This link is the lower half of a leg frame's shin, on the outer side of the leg. It pivots at the ankle and clamps to an upper link. Heights are from the ankle axis, x forward.

- Ankle: it turns on a 14.96 mm journal between two thrust faces 4.6 mm apart, with 0.05 to 0.15 mm of side play.
- A fixed stop, 8 mm wide, stands 10 to 13 mm below the axis and must end the swing at 55 degrees toes down and 45 toes up.
- Two 9.7 mm bushes, 22 mm apart, pass through at 245.5 and 267.5 mm. They must be able to move up by 7 mm.
- A printed ring is held by an M5 screw at x = -3, height 35, and keyed by a 9.6 mm wide boss at height 89.
- A 30 mm strap passes through at height 66.
- M5 sensor screws fit along its length.
- Top below 295 mm.
- The length stop, an M5 nut on the upper link at x = -10.5, has its underside at 292 mm and must catch this link's top if the clamp slips.
- Loads: 100 N sideways, 530 mm up; 15 N m against the stop.
- 20 a year.

The sideways push decides the material. I take a 5 × 32 mm bar with two 10 mm wide slots for bushes, boss and strap, and two rows of 5.3 mm holes for the sensors. At the lowest holes, 28 mm up, 11.4 mm of width remains. 100 N × 502 mm over 47.5 mm³ is about 1,060 MPa. Wear plate of 450 HB yields at 1,200, so the section holds, though the hole rims will yield locally.

The outline is laser cut. Raw plate can't hold the side play, so the eye is faced from 5 to 4.5 mm and bored to 15. An arc-shaped opening below the bore has ends that lie flat on the stop's flanks at both limits.

A 10 mm bridge across the slot takes the tapped M5 hole. Its corners have a 2.5 mm radius, because square ones would concentrate the bending. The upper slot ends at 280 mm, which lets the bushes rise 7 mm, and the link ends at 292.

The model, in OpenSCAD:

```openscad
// Lower shank link, drawn flat from the ankle axis: x is forward, y is the height, and z points away from the leg, whose side is z = 0.

$fn = 96;

TOES_UP = 45;  // past the wearer's own range
TOES_DOWN = 55;
THICK = 5;
SOLE_T = 3;
LEAD_IN = 0.3;
PITCH = 11;
ROW_HOLE = 5.3;
FACED = 0.5;  // taken off raw plate where its thickness sets a fit
STOP_PLAY = 0.5;  // radial room round the stops
STOP_CORNER = 0.5;
ANKLE_STOP_ANGLE = 270;
ANKLE_STOP_R = 10;
ANKLE_STOP_DEPTH = SOLE_T;
ANKLE_STOP_WIDTH = 8;
SHANK_W = 32;
SHANK_ROWS = 21;
SHANK_SLOT_W = 10;
SHANK_CORNER = 11;
SLOT_PAST = 6;  // a slot runs this far past its first and last holes
LOWER_HOLES = 11;
LOWER_FIRST_HOLES = [28, 164];
LOWER_TOP = 292;
STUD = 5;
STUD_AT = [-3, 35];
STUD_BRIDGE = 10;
BRIDGE_CORNER = THICK / 2;
ANKLE_EYE = 36;
ANKLE_BLEND = 30;
EYE_HOLE = 3;
EYE_HOLE_SPAN = 30;
EYE_FACE_D = 50;
EYE_FACE_TOP = 17.5;
ANKLE_SEAT = 15;
eps = 0.01;

function polar(r, angle, about = [0, 0]) = about + r * [cos(angle), sin(angle)];

// An upright slot with round ends.
module slot(width, start, end) {
    hull()
        for (y = [start + width / 2, end - width / 2])
            translate([0, y]) circle(d = width);
}

module rows(span, first, count) {
    for (x = [-span / 2, span / 2], k = [0 : count - 1])
        translate([x, first + k * PITCH]) children();
}

// The arc that a stop block sweeps between two angles; its ends lie flat on the block's flanks.
module stop_way(r, depth, width, start, end) {
    half = width / 2;
    outside = norm([r + depth, half]) + STOP_PLAY;
    first = polar(half, start - 90);
    last = polar(half, end + 90);
    rim = [for (k = [1 : 3]) polar(2 * outside, start + (end - start) * k / 4)];
    offset(r = STOP_CORNER) offset(delta = -STOP_CORNER)
        difference() {
            intersection() {
                polygon(concat(
                    [[0, 0], polar(half, start, first), polar(2 * outside, start, first)],
                    rim,
                    [polar(2 * outside, end, last), polar(half, end, last)]
                ));
                circle(outside);
            }
            circle(r - STOP_PLAY);
        }
}

module outline() {
    offset(r = -ANKLE_BLEND) offset(delta = ANKLE_BLEND) {
        circle(d = ANKLE_EYE);
        hull() {
            translate([-SHANK_W / 2, 0]) square([SHANK_W, 1]);
            for (side = [-1, 1])
                translate([side * (SHANK_W / 2 - SHANK_CORNER), LOWER_TOP - SHANK_CORNER])
                    circle(SHANK_CORNER);
        }
    }
}

module slots() {
    offset(r = BRIDGE_CORNER) offset(delta = -BRIDGE_CORNER)
        difference() {
            for (first = LOWER_FIRST_HOLES)
                slot(SHANK_SLOT_W, first - SLOT_PAST, first + (LOWER_HOLES - 1) * PITCH + SLOT_PAST);
            // a bridge across the slot takes the guide ring's screw
            translate([0, STUD_AT[1]])
                square([SHANK_SLOT_W + 2, STUD_BRIDGE], center = true);
        }
}

module lower_link_blank() {
    level = ANKLE_STOP_ANGLE;
    difference() {
        outline();
        slots();
        for (first = LOWER_FIRST_HOLES)
            rows(SHANK_ROWS, first, LOWER_HOLES) circle(d = ROW_HOLE);
        // its ends stop the ankle
        stop_way(ANKLE_STOP_R, ANKLE_STOP_DEPTH, ANKLE_STOP_WIDTH, level - TOES_DOWN, level + TOES_UP);
    }
}

module hole(d) {
    translate([0, 0, -1]) cylinder(d = d, h = THICK + 2);
}

EYE_HOLES = [[-EYE_HOLE_SPAN / 2, 0], [EYE_HOLE_SPAN / 2, 0]];

difference() {
    linear_extrude(THICK) lower_link_blank();
    // thrust face on the leg's side
    translate([0, EYE_FACE_TOP - EYE_FACE_D / 2, -1])
        cylinder(d = EYE_FACE_D, h = FACED + 1);
    hole(ANKLE_SEAT);  // bored, runs on the journal
    translate([0, 0, FACED - eps])
        cylinder(r1 = ANKLE_SEAT / 2 + LEAD_IN + eps, r2 = ANKLE_SEAT / 2 - eps, h = LEAD_IN + 2 * eps);
    for (at = EYE_HOLES)
        translate(at) hole(EYE_HOLE);
    translate(STUD_AT) hole(STUD);  // tapped M5
}
```
